Two of these, one above the other on a 20 mm shaft with round-ended keys of 6 x 6 x 14 mm, must together lift 300 l/min of gritty coolant by at least 31 m at 3,500 rpm, clockwise as seen from above. Each runs over a fixed dished face that falls 10 mm from radius 55 to an inlet eye of radius 28.5, inside a bore of radius 58, and the liquid has to leave upward: from the lower one round a fixed disc of radius 47 that lies 16.5 mm above the dish's outer edge, from the upper one into a volute. From the same edge, the shaft's clamping faces meet the hub 14.9 mm above and 7.1 mm below; each impeller takes 5 N m and up to 750 N of downward thrust, and 6,000 are made a year.

I leave the front open and let the dished face close the vanes. That way they draw straight from a sand mould with no core, and chips have no closed channel to clog. Brass casts and turns well and resists emulsion.

Seven vanes run from about radius 24 to 55 and leave at 23 degrees, curved back from the turn. At the tip they are 13.5 mm high, 10 mm of it below the level of the shroud's underside. The rim moves at 20 m/s, which gives about 26 m a stage before losses, or 39 m for the pair at 75 percent.

The shroud stops at radius 49. Between it and the bore of radius 58 the liquid finds about 2,600 mm² to rise through, close to the full circle of the eye, and the smaller disc also lowers the thrust. The hub is 22 mm long with a broached keyway. Half the torque puts about 500 N on the key, or some 25 MPa on its flank. The vane edges are turned to fit the dish, and the piece is balanced.

CAD program (FreeCAD, mm):

```python
"""Impeller, the right way up; z = 0 is the back of its shroud, 13.9 mm above the dish's outer edge."""

import math

import FreeCAD as App
import Part
from FreeCAD import Vector

EYE_R, TIP_R, DISH = 28.5, 55, 10  # the dished face that the vanes run over
VANES = 7
VANE_T = 3.5
VANE_H = 10
SHROUD_R = 49
SHROUD_T = 3.5
VANE_LINE = [(26, 0), (41, 52), (TIP_R - 0.5, 84)]  # radius and angle; it leaves at 23 degrees
HUB_R, HUB_L, HUB_BACK, SEAT_D = 16, 22, 1, 20
KEY_W = 6
KEY_HUB = 2.8
AXIS = Vector(0, 0, 1)


def polar(r, angle):
    return r * math.cos(math.radians(angle)), r * math.sin(math.radians(angle))


def revolved(points):
    """A ring or disc about z, from its section (r, z)."""
    corners = [Vector(r, 0, z) for r, z in points]
    face = Part.Face(Part.makePolygon(corners + corners[:1]))
    return face.revolve(Vector(0, 0, 0), AXIS, 360)


IMPELLER_HUB = [(HUB_R, HUB_BACK - HUB_L), (HUB_R + 0.5, -SHROUD_T), (SHROUD_R - 0.2, -SHROUD_T), (SHROUD_R, 0)]
VANE_EDGE = [(EYE_R, -SHROUD_T - VANE_H - DISH), (TIP_R, -SHROUD_T - VANE_H)]


def vane_section(half, z):
    """The round-ended slot along the vane line, at height z."""
    spine = [Vector(*polar(*place), z) for place in VANE_LINE]
    centre = Part.Circle(*spine).Center
    out = [(p - centre).normalize() for p in spine]
    outer = [p + n * half for p, n in zip(spine, out)]
    inner = [p - n * half for p, n in zip(spine, out)]
    start = spine[0] - AXIS.cross(out[0]) * half
    end = spine[2] + AXIS.cross(out[2]) * half
    arcs = [
        Part.Arc(outer[0], outer[1], outer[2]),
        Part.Arc(outer[2], end, inner[2]),
        Part.Arc(inner[2], inner[1], inner[0]),
        Part.Arc(inner[0], start, outer[0]),
    ]
    return Part.Wire([arc.toShape() for arc in arcs])


def impeller_vanes():
    """Trimmed to their turned edges; curved back for a clockwise turn, as seen from above."""
    nose = VANE_EDGE[0][1]
    depth = 4 - nose
    half = (VANE_T + 0.8) / 2
    draft = depth * math.tan(math.radians(1.2))
    vane = Part.makeLoft([vane_section(half, 2), vane_section(half - draft, 2 - depth)], True, True)
    vane = vane.common(revolved([(0, nose), *VANE_EDGE, (TIP_R, 0), (0, 0)]))
    return [vane.rotated(Vector(0, 0, 0), AXIS, i * 360 / VANES) for i in range(VANES)]


hub = revolved([(0, HUB_BACK - HUB_L), *IMPELLER_HUB, (HUB_R + HUB_BACK, 0), (HUB_R, HUB_BACK), (0, HUB_BACK)])
root = [e for e in hub.Edges if isinstance(e.Curve, Part.Circle) and abs(e.Curve.Radius - HUB_R - 0.5) < 1e-4]
hub = hub.makeFillet(6, root)
hub = hub.rotated(Vector(0, 0, 0), AXIS, 71)  # puts the seam of the rim inside a vane

impeller = hub.fuse(impeller_vanes()).removeSplitter()
seat = Part.makeCylinder(SEAT_D / 2, 3 * HUB_L, Vector(0, 0, -1.5 * HUB_L))
key = Part.makeBox(SEAT_D / 2 + KEY_HUB, KEY_W, 3 * HUB_L, Vector(0, -KEY_W / 2, -1.5 * HUB_L))
impeller = impeller.cut(seat).cut(key)

result = impeller
Part.show(result)
```
